- The smooth front of a small robot's thigh. It should look like polished metal, with no screws in front, and fit either leg.
- Datum: the knee axis, along x; y rearward, z up. The hip axis is at y -16.5, z 93.6.
- Thigh frame: sides at x ±21, front at y -37.25. Screws come through it from behind at x ±8, z 22 and 43. It has a 20 x 12 mm window at z 32.5.
- Shin: cheeks start at x ±23, on 20 mm round spacers at the knee.
- Hip drive: with the leg swung back, its corner comes to about y -39 at z 63, within 17 mm of the middle.
- Hip joint: screw heads stand 2 mm out from the frame's sides, within a 20 mm circle round the axis. On the leg's inner side a lead guide has a 21 mm round neck there, with a 23 mm brim from x 22.8 outward, and a hook that takes the cover's rear edge at y 7, z 44 to 51.
- A flat arm, 28 mm wide, lies level 23 mm above the hip axis. The robot stands with the thigh's z axis leaning 28° rearward, and the thigh rolls up to 30° under the arm.
- A mated plug pair, 11.9 x 5.3 mm in section, lies across the leg behind the window and needs holding.
- The cover comes off forward with the leg assembled. It takes falls.
- 50 a year.

Between frame and shin there are 2 mm a side, from x 21 to 23. A 1.3 mm wall out to 22.5 leaves 0.2 mm inside and 0.5 mm to the moving shin. The bowed skin with bosses and a clip inside is sintered in PA12, smoothed and mirror-coated.

Four 6 mm bosses reach back to the frame and take tapping screws from behind, so none shows. Ribs from side to side support them.

A clip with two 1 mm arms reaches through the frame's window and holds the plugs behind 0.5 mm barbs.

The sides are cut away to the rear at knee and hip. The knee's slot is 21.5 mm wide, so the cover slides off forward past the 20 mm spacers. Its top slopes down forward at 27°, so it is about level as the robot stands, and passes under the arm at 30° of roll with 0.5 mm to spare. With the thigh raised 50° from there, the cover's front edge meets the arm at about 11° of roll, so the robot's program must keep the roll under 10° with the thigh raised.

From z 60 to 77 the front wall is thinned to 0.7 mm for the hip drive's corner. That is its weakest place in a fall.

CAD program (CadQuery, mm):

```python
"""Thigh cover. Open to the rear at both joints, so that it slides off the finished leg."""

import math
import cadquery as cq

LEG_LINK = 95
THIGH_OFFSET = 10  # the thigh's channel leans this much more than the line from knee to hip
THIGH_HIP = (-LEG_LINK * math.sin(math.radians(THIGH_OFFSET)), LEG_LINK * math.cos(math.radians(THIGH_OFFSET)))
SHEET = 2
WALL = 1.3
PLAY = 0.2
TAPPING_PILOT = 1.7
SERVO_TAIL = 35.25
SERVO_FACE = 17
COVER_HALF = 22.5
JOINT_HOLE = 21.5
MR30 = (11.9, 5.3)
THIGH_FRONT = [(-42.5, -18), (-50.5, 6, 40), (-49.5, 32, 80), (-37, 76, 100)]
THIGH_REAR, THIGH_CURL = 7, 19.5
THIGH_TOP, THIGH_TOP_SLOPE = 9, 27  # the cover passes under the yaw arm as the hip rolls
THIGH_RELIEF = (60, 77)  # for the hip servo's corner, with the leg swung back
THIGH_ROWS = (22, 43)
THIGH_SCREWS = [(x, z) for x in (-8, 8) for z in THIGH_ROWS]
THIGH_PLUGS_Z, PLUG_CLIP, PLUG_BARB = sum(THIGH_ROWS) / 2, (12, 1), (0.5, 1.5)  # the clip's arms: width and thickness; their barbs: height and lead-in
FAR = 200


def outline(corners, half, inset=0):
    """A polygon of (y, z) or (y, z, corner radius), moved inward by inset and extruded from x = -half to half. Its first corner is sharp."""
    spots = [cq.Vector(*corner[:2]) for corner in corners]
    hand = math.copysign(1, sum(a.cross(b).z for a, b in zip(spots, spots[1:] + spots[:1])))
    sketch = cq.Workplane("YZ", origin=(-half, 0, 0))
    last = None
    for k, corner in enumerate(corners):
        a = (spots[k] - spots[k - 1]).normalized()
        b = (spots[(k + 1) % len(spots)] - spots[k]).normalized()
        turn = math.atan2(a.cross(b).z, a.dot(b))
        spot = spots[k] + cq.Vector(0, 0, hand).cross(a + b) * (inset / (1 + a.dot(b)))
        radius = max(corner[2] - inset * math.copysign(1, turn * hand), 0) if corner[2:] else 0
        run = radius * math.tan(abs(turn) / 2)
        start, end = spot - a * run, spot + b * run
        if last is None:
            sketch = sketch.moveTo(start.x, start.y)
        elif (start - last).Length > 1e-6:
            sketch = sketch.lineTo(start.x, start.y)
        if run > 1e-6:
            middle = spot + (b - a).normalized() * (radius / math.cos(turn / 2) - radius)
            sketch = sketch.threePointArc(middle, end)
        last = end
    return sketch.close().extrude(2 * half)


def thigh_skin(half, inset=0):
    """The bowed front, which curls over the hip's axis."""
    y, z = THIGH_HIP
    low = THIGH_FRONT[0][1]
    return outline([(40, low), (*THIGH_FRONT[0], 2), *THIGH_FRONT[1:], (y - THIGH_CURL + 0.5, z + THIGH_CURL, THIGH_CURL - 1), (40, z + THIGH_CURL)], half, inset)


def thigh_bosses(web):
    """Screw bosses, on ribs from side to side, and a clip for the mated plugs that reaches through the channel's window."""
    inner, (width, t), (barb, ramp) = COVER_HALF - WALL / 2, PLUG_CLIP, PLUG_BARB
    gap, ledge = MR30[1] / 2 + PLAY / 2, MR30[0] - SERVO_TAIL + PLAY / 2
    arm = [(-FAR, gap), (ledge, gap), (ledge, gap - barb), (ledge + ramp, gap), (ledge + ramp, gap + t), (-FAR, gap + t)]
    bosses = cq.Workplane("XZ", origin=(0, web, 0)).pushPoints(THIGH_SCREWS).circle(3).extrude(FAR)
    ribs = (
        cq.Workplane("XZ", origin=(0, web - 0.5, 0))
        .pushPoints([(0, z) for z in THIGH_ROWS])
        .rect(2 * inner, WALL)
        .extrude(FAR)
    )
    bosses = bosses.union(ribs)
    for s in (1, -1):
        bosses = bosses.union(
            cq.Workplane("YZ", origin=(-width / 2, 0, 0))
            .polyline([(y, THIGH_PLUGS_Z + s * z) for y, z in arm])
            .close()
            .extrude(width)
        )
    bridge = cq.Workplane(origin=(0, -SERVO_TAIL - WALL / 2, THIGH_PLUGS_Z)).box(width, WALL, 2 * gap + t)
    return bosses.union(bridge).intersect(thigh_skin(FAR, WALL / 2))


(y, z), low, web = THIGH_HIP, THIGH_FRONT[0][1], -SERVO_TAIL - SHEET
inner, r, drop = COVER_HALF - WALL, JOINT_HOLE / 2, FAR * math.tan(math.radians(THIGH_TOP_SLOPE))

relief = thigh_skin(SERVO_FACE + 1, WALL - 0.6).intersect(
    cq.Workplane(origin=(0, -FAR / 2, sum(THIGH_RELIEF) / 2)).box(2 * COVER_HALF, FAR, THIGH_RELIEF[1] - THIGH_RELIEF[0])
)
side = outline([(-FAR, low - 1), (0, low - 1), (0, -r), (-r, -r, r), (-r, r, r), (THIGH_REAR, r, 3), (THIGH_REAR, 72, 20), (1, z - r, 2),
                (y - r, z - r, r), (y - r, z + THIGH_TOP, 1), (y - r - FAR, z + THIGH_TOP - drop)], FAR)
pilots = cq.Workplane("XZ", origin=(0, web, 0)).pushPoints(THIGH_SCREWS).circle(TAPPING_PILOT / 2).extrude(5.5)

result = (
    thigh_skin(COVER_HALF)
    .faces("<X or >X")
    .edges()
    .fillet(1.9)
    .cut(thigh_skin(inner, WALL))
    .cut(relief)
    .intersect(side)
    .union(thigh_bosses(web))
    .cut(pilots)
)
```
